- Stands between a lathe stand's levelling screw and the floor. It should grip and damp the shaking of an unbalanced blank.
- Datum: the foot's top face, measured downwards.
- Above: a steel plate, 37 mm across, presses on the whole top face.
- Through it: the screw's 8 mm tip, which turns in the foot and reaches 9 mm down. A washer, 16 mm across and 1.6 mm thick, and a circlip that sweeps about 15 mm hold the foot on from below. None of these may touch the floor.
- Height: 18 mm at most.
- Load: up to 610 N, on concrete with dust, damp and some oil.
- 20,000 a year.

Rubber does both jobs, and NBR stands the oil. The foot is 37 mm across, to match the plate, and 16 mm high, so the tip ends 7 mm clear of the floor.

The washer and circlip sit in a recess 20 mm across and 11 mm deep, open at the bottom. That leaves 5 mm of rubber for the washer to hold. The recess's inner corner is rounded to 1.5 mm, which still leaves a flat 17 mm across for the 16 mm washer. An 8.5 mm bore lets the tip turn.

Inside its rounded edges the ring on the floor has about 490 mm², so 610 N presses with 1.2 MPa.

It is compression moulded. Bore and recess lie along the pull, so one core forms both, and the mould parts at the flat top face.

The model, in FreeCAD:

```python
"""Foot. The origin is at the middle of the floor face, z upward; the brief's datum, the top face, is at z = 16."""

import FreeCAD as App
import Part
from FreeCAD import Vector

FOOT_D = 37
FOOT_H = 16
FOOT_R = 1.5
FOOT_BORE, RECESS_D, RECESS_H = 8.5, 20, 11

foot = Part.makeCylinder(FOOT_D / 2, FOOT_H)
foot = foot.cut(Part.makeCylinder(RECESS_D / 2, RECESS_H))

# every rim but the top one
rims = [
    e for e in foot.Edges
    if isinstance(e.Curve, Part.Circle) and e.Curve.Center.z < FOOT_H - 0.01
]
foot = foot.makeFillet(FOOT_R, rims)

foot = foot.cut(Part.makeCylinder(FOOT_BORE / 2, FOOT_H + 1, Vector(0, 0, 0)))

result = foot
Part.show(result)
```
